- Roof and right wall of a box in which air jets blow molten solder off an iron's tip. It holds both jets and keeps the splashes in.
- Datum: shelf top at the bin's front left corner; x right, y to the rear, z up.
- Bin: slides in from the left, up a 5 mm step onto the shelf, which tips its right end up on the way. Left and front walls 1 mm thick, 93 high; right end at x = 63.5, though the front wall runs on to x = 66; rear wall 70 high, its inner face at y = 119. A thumb screw locks it through its front wall at x = 33, z = 81.
- Tip: 11 mm thick, comes down at x = 25, y = 79 to z = 77; the iron leans 10 degrees to the right, and can be set upright.
- Wire needle: held by the iron and aimed at the tip's point from the left, 33 degrees off the iron; 2.6 mm thick where it passes the roof.
- Jets: M12 barrels through the right wall, at y = 79, z = 78 and y = 43, z = 36.
- Shelf: M3 threads at x = 76, y = 12 and 108.
- Hot solder, flux, air at 5 bar. 200 a year.

Solder and flux rule out paint, so the hood is 304 stainless, laser-cut, folded and tumbled. One 2 mm sheet makes everything.

From the roof at 93 mm, the right wall drops to the shelf and turns outward as a 16 mm foot, where the two screws stay reachable with the bin in place. The wall's inner face is at x = 64, half a millimetre past the bin's right end. On the left the roof ends in a 14 mm lip just inside the bin's wall, so splashes have no straight way out by the joint.

The roof is cut open from x = 14 to 52 and from y = 62 to 100. The tip comes down 11 mm from the left edge and 17 from the front one, and the lean to the right has ample room. The needle is the tight spot: it passes the left edge 2.4 mm clear. With the iron upright it would strike that edge, so the iron must then turn half round before it comes down.

At the rear, a plain roof would leave 21 mm open between the bin's wall and its underside at 91, and the tip is blown at 77. So the roof folds down in a lip 30 mm deep, with its rear face at y = 116. The lip hangs 3 mm inside the bin's wall and reaches 7 below its top. It can't end just above the wall, as the step tips the wall's right end up past 75. Its left end stops a bin that comes in more than 3 mm too far forward. Below its bend the lip runs to within half a millimetre of the left lip and the right wall. Above that, the bends need a notch 4 mm wide and 6 high in each rear corner, and a splash can still leave by it. It can also leave below the left lip, which ends at 79: from there down to the top of the bin's rear wall at 70, a gap 3 mm wide stays open between the rear lip and the bin's left wall.

At the front, roof and right wall would leave a slit of 4 mm behind the bin's wall if they stopped at the tab's bend. Right of the tab they run on to y = 1.5, half a millimetre from the bin's wall, with a 2 mm relief cut beside the tab's bend. Left of the tab the bin needs the room to find the wing. There the slit stays, and a splash thrown up off the bin can still leave by it or by the relief cut.

A front tab, 24 wide and 20 deep, takes the clinch nut for the bin's thumb screw. It must be the kind hardened for stainless sheet, as a common one would not bite. A wing on its left edge bends to the rear and leads the bin's wall past it. The jets have 12.3 mm holes.

The part in OpenSCAD (millimetres):

```openscad
// Cleaner hood.

$fn = 96;
eps = 0.01;

CLEAR_3 = 3.4;  // ISO 273, medium
CLINCH_HOLE_3 = 4.2;
HEAD_Y = 464;
CLEANER_Y = 385;
CLEANER_SIZE = [66, 120, 93];
HOOD_T = 2;
CLEANER_FOOT = 16;
CLEANER_NOTCH = [14, 52, 62, 100];
CLEANER_KNOB_Z = 81;
CLEANER_TAB = [24, 20];
CLEANER_SCREW_Y = [12, 108];
CURTAIN_AT = [43, 36];
JET_THREAD = 12;
NOZZLE_AT = [HEAD_Y - CLEANER_Y, 78];  // the upper jet's y and z; it aims at the tip
BIN_T = 1;
HOOD_LIP = 14;
REAR_LIP = [116, 30];  // its rear face's y, and its depth
FLARE = [10, 6];

w = CLEANER_SIZE[0];
depth = CLEANER_SIZE[1];
h = CLEANER_SIZE[2];
t = HOOD_T;
x0 = CLEANER_NOTCH[0];
x1 = CLEANER_NOTCH[1];
y0 = CLEANER_NOTCH[2];
y1 = CLEANER_NOTCH[3];
wide = CLEANER_TAB[0];
drop = CLEANER_TAB[1];
lip = BIN_T + 0.5 + HOOD_T;
rear = REAR_LIP[0];
deep = REAR_LIP[1];
gap = 0.5;
relief = (w + wide) / 2 + t;

function unit(v) = v / norm(v);
function left(v) = [-v[1], v[0]];
function xy(p) = [p[0], p[1]];

// The points of a corner at p, between a and b, rounded to radius r.
function corner(a, p, b, r) =
    r == 0 ? [p] :
    let (
        u = unit(a - p),
        v = unit(b - p),
        half = acos(u * v) / 2,
        centre = p + unit(u + v) * r / sin(half),
        first = p + u * r / tan(half) - centre,
        start = atan2(first[1], first[0]),
        turn = sign(cross(-u, v)) * (180 - 2 * half),
        steps = ceil($fn * abs(turn) / 360)
    )
    [for (i = [0:steps])
        let (angle = start + turn * i / steps)
        centre + r * [cos(angle), sin(angle)]];

// The face within corners [x, y, radius].
module contour(points) {
    n = len(points);
    polygon([for (k = [0:n - 1])
        each corner(xy(points[(k + n - 1) % n]), xy(points[k]),
                    xy(points[(k + 1) % n]), points[k][2])]);
}

// The section of a sheet of thickness t, which lies to the left of the points and is bent to an inner radius of t.
module folded(points, t) {
    last = len(points) - 1;
    ways = [for (k = [0:last - 1]) unit(points[k + 1] - points[k])];
    turns = [for (k = [0:last])
        k == 0 || k == last ? 0 : cross(ways[k - 1], ways[k])];
    near = [for (k = [0:last])
        [points[k][0], points[k][1],
         turns[k] == 0 ? 0 : turns[k] > 0 ? 2 * t : t]];
    far = [for (k = [last:-1:0])
        let (
            n = left(ways[max(k - 1, 0)]),
            m = left(ways[min(k, last - 1)]),
            q = points[k] + (n + m) * t / (1 + n * m)
        )
        [q[0], q[1], turns[k] == 0 ? 0 : turns[k] > 0 ? t : 2 * t]];
    contour(concat(near, far));
}

// A folded strip, extruded upward from its section.
module strip(points, t, length) {
    linear_extrude(length) folded(points, t);
}

// Shows x to the right and z upward; it looks to the front.
module across_y(y) {
    translate([0, y, 0]) rotate([90, 0, 0]) children();
}

// Shows y to the right and z upward; it looks to the right.
module across_x(x) {
    translate([x, 0, 0]) rotate([90, 0, 90]) children();
}

// A hole behind the plane z = 0.
module hole(at, d, deep) {
    translate([at[0], at[1], -deep - eps]) cylinder(d = d, h = deep + 2 * eps);
}

// A wing on the left of the wall that begins at x, bent to the rear to lead the bin in.
module flare(x, y, z) {
    translate([0, 0, z[0]])
        strip([[x - HOOD_T - FLARE[0], y + FLARE[1]], [x - HOOD_T, y], [x + FLARE[0], y]],
              HOOD_T, z[1] - z[0]);
}

module shell() {
    difference() {
        across_y(depth)
            strip([[lip, h - HOOD_LIP], [lip, h - t], [w - t, h - t], [w - t, 0], [w + CLEANER_FOOT, 0]],
                  t, depth - BIN_T - gap);

        // room for the bin left of the tab, and the relief on its right
        translate([-eps, -eps, h - HOOD_LIP - eps])
            cube([relief + eps, BIN_T + 2 * t + eps, HOOD_LIP + 2 * eps]);

        // the roof ends where the rear lip's bend begins
        translate([-eps, rear - 2 * t, h - 3 * t])
            cube([w + 2 * eps, depth - rear + 2 * t + eps, 3 * t + eps]);
    }
}

module tab() {
    across_x((w - wide) / 2)
        strip([[BIN_T + t, h - drop], [BIN_T + t, h - t], [y0, h - t]], t, wide);
    flare((w - wide) / 2, BIN_T, [h - drop, h - 3 * t]);
}

module rear_lip() {
    across_x(lip + t)
        strip([[y1, h - t], [rear - t, h - t], [rear - t, h - deep]], t, w - 3 * t - lip);

    // below its bend the rear lip is wider
    translate([lip + gap, rear - t, h - deep])
        cube([w - t - lip - 2 * gap, t, deep - 3 * t]);
}

difference() {
    union() {
        shell();
        tab();
        rear_lip();
    }

    translate([x0, y0, h - t - eps])
        linear_extrude(t + 2 * eps)
            offset(r = 2) offset(delta = -2) square([x1 - x0, y1 - y0]);

    for (y = CLEANER_SCREW_Y)
        translate([0, 0, t]) hole([w + CLEANER_FOOT - 6, y], CLEAR_3, t);

    for (p = [CURTAIN_AT, NOZZLE_AT])
        across_x(w) hole(p, JET_THREAD + 0.3, t);

    across_y(BIN_T) hole([w / 2, CLEANER_KNOB_Z], CLINCH_HOLE_3, t);
}
```
